- Houses a reagent pump's outlet valve and the cock that sends liquid to spout or bottle. 8,000 a year.
- Datum: pump axis, outlet level. The pump block's face, 15 mm out, has holes at outlet level (10 mm, 11 deep) and 10 mm lower (6 mm, 7.5 deep).
- A cover wall, 29.3 to 31.3 mm out, has 10.7 and 6.7 mm holes. Behind it a 2 mm clip with a 7.2 mm slot rises from below.
- Upright plug, 43.5 mm out: taper 1 in 10, 10 mm wide 7 mm above outlet level, drawn down by 18 N. Its 2.5 mm ports serve both levels.
- Outlet valve: 4 mm ball lifting 1 mm, spring 3 mm across and 8 long, seat with a 6.8 mm shank.
- Spout end, 60 mm out: 5 mm tube, 8.4 mm ferrule, M12 × 1 nut.
- 2 bar at worst; water, ethanol, bleach, dilute acids.

One body joins two holes, a plug and a spout, so it has passages on several sides. PFA resists the liquids and, unlike PTFE, can be injection moulded, with slides for the passages. The plug's cone is bored afterwards.

The barrel is 14 mm across, which leaves 2 mm of wall at the cone's wide end. On a slope of 0.05, 18 N becomes 360 N over about 600 mm², or 0.6 MPa. The hoop stress is 0.6 × 5 / 2 = 1.5 MPa.

Two spigots, 0.2 mm over their holes, seal in the block. A web between them meets the cover's wall and sets their depth. Against 2 bar, which pushes outward with up to 21 N, the upper spigot has a 7 mm neck and a shoulder for the clip.

Inside that spigot, four ribs guide the ball, stop it after 1 mm and carry the spring's end. Liquid passes between them.

The part in OpenSCAD (millimetres):

```openscad
// Recirculation valve body. Origin where the plug's axis crosses the outlet's

$fn = 96;
eps = 0.01;

SNUG = 0.2;
RETURN_Z = 193;
OUTLET_Z = 203;
BLOCK_D = 30;
OUTLET_D = 10;
RETURN_D = 6;
RETURN_DEPTH = 7.5;
OUTLET_BALL = 4;
OUTLET_LIFT = 1;
SEAT_X = -6.5;
SEAT_D = 6.6;
SEAT_LENGTH = 4;
SEAT_MOUTH = 2.3;
PASSAGE = 2.5;
OUTLET_BALL_X = SEAT_X - SEAT_LENGTH + SEAT_MOUTH - OUTLET_BALL / sqrt(2);
SPRING_D = 3;
SPRING_WIRE = 0.25;
SPRING_LENGTH = 8;
SPRING_X = OUTLET_BALL_X - sqrt(pow(OUTLET_BALL / 2, 2) - pow(SPRING_D / 2 - SPRING_WIRE, 2));
PLUG_X = -43.5;
PLUG_D = 10;
PLUG_TAPER = 0.1;
BARREL_D = 14;
BARREL_Z = 188.6;
BARREL_TOP = 210;
NIPPLE_D = 12;
NIPPLE_X = -60;
NIPPLE_THREAD = 7;
CLIP_X = -29.2;
CLIP_T = 2;
CLIP_NECK = 7;
SPOUT_X = -54;
FERRULE_CONE = [5.4, 8.4, 4.5];
SPOUT_TUBE = [5, 1];
SEAM_X = -26.5;
WALL = 2;

// Revolves an outline of [r, z] about Z.
module spin(points, start = 0, arc = 360)
    rotate([0, 0, start])
        rotate_extrude(angle = arc)
            polygon(points);

// A cylinder or cone up Z; past lengthens it at the same taper.
module pin(d0, d1, length, past = 0)
    cylinder(d1 = d0, d2 = d1 + (d1 - d0) * past / length, h = length + past);

// The barrel's bore, so high above the bench.
function cone_d(z) = PLUG_D + PLUG_TAPER * (z - BARREL_TOP);

stock = 0;

low = BARREL_Z - OUTLET_Z;
top = BARREL_TOP - OUTLET_Z;
back = RETURN_Z - OUTLET_Z;
tip = SEAT_X - PLUG_X;
neck = CLIP_X + CLIP_T + 0.05 - PLUG_X;
nose = PLUG_X - NIPPLE_X;
return_tip = RETURN_DEPTH - 1 - BLOCK_D / 2 - PLUG_X;
seat = tip - SEAT_LENGTH;
spring = SPRING_X - SPRING_LENGTH - PLUG_X;
ball_stop = OUTLET_BALL_X - OUTLET_LIFT - PLUG_X - sqrt(pow(OUTLET_BALL / 2, 2) - pow(1.75, 2));

// holds the outlet valve; its ribs guide and stop the ball and carry the spring
module spigot() {
    difference() {
        spin([
            [0, 0], [CLIP_NECK / 2, 0], [CLIP_NECK / 2, neck],
            [(OUTLET_D + SNUG) / 2, neck], [(OUTLET_D + SNUG) / 2, tip - 0.8],
            [OUTLET_D / 2 - 0.4, tip], [0, tip]
        ]);
        spin([
            [0, spring - 3], [2.85, spring - 2], [3, seat], [SEAT_D / 2, seat],
            [SEAT_D / 2, tip + eps], [0, tip + eps]
        ]);
    }
    for (angle = [45 : 90 : 315])
        spin([
            [1.15, spring - 3], [3.2, spring - 3], [3.2, seat - 0.2], [2.3, seat - 0.2],
            [2.25, ball_stop], [1.75, ball_stop], [1.7, spring], [1.2, spring]
        ], start = angle - 15, arc = 30);
}

module body() {
    difference() {
        union() {
            translate([0, 0, low])
                cylinder(d = BARREL_D, h = top - low);
            rotate([0, 90, 0])
                spigot();
            translate([0, 0, back])
                rotate([0, 90, 0])
                    spin([
                        [0, 0], [(RETURN_D + SNUG) / 2, 0],
                        [(RETURN_D + SNUG) / 2, return_tip - 0.6],
                        [(RETURN_D - 0.4) / 2, return_tip], [0, return_tip]
                    ]);
            rotate([0, -90, 0]) {
                pin(8, 8, nose - NIPPLE_THREAD, eps);
                translate([0, 0, nose - NIPPLE_THREAD])
                    pin(NIPPLE_D, NIPPLE_D, NIPPLE_THREAD);
            }
            // a square shoulder for the clip's hooks
            translate([neck - CLIP_T, -CLIP_NECK / 2, 0])
                cube([CLIP_T + eps, CLIP_NECK, CLIP_NECK / 2]);
            // the web bears on the cover's wall
            translate([0, -WALL / 2, back])
                cube([SEAM_X - 5 - PLUG_X, WALL, -back]);
        }
        translate([0, 0, low - eps])
            pin(cone_d(BARREL_Z - eps) - stock, cone_d(BARREL_TOP + eps) - stock, top - low + 2 * eps);
        rotate([0, 90, 0])
            pin(PASSAGE - 0.5, PASSAGE - 0.2, spring - 2);
        rotate([0, -90, 0]) {
            pin(PASSAGE, PASSAGE + 0.3, nose, eps);
            translate([0, 0, PLUG_X - SPOUT_X])
                pin(SPOUT_TUBE[0] + 0.1, SPOUT_TUBE[0] + 0.3, SPOUT_X - NIPPLE_X, eps);
            translate([0, 0, nose - FERRULE_CONE[2]])
                pin(FERRULE_CONE[0], FERRULE_CONE[1], FERRULE_CONE[2], eps);
        }
        translate([0, 0, back])
            rotate([0, 90, 0])
                pin(PASSAGE - 0.3, PASSAGE + 0.4, return_tip, eps);
    }
}

body();
```
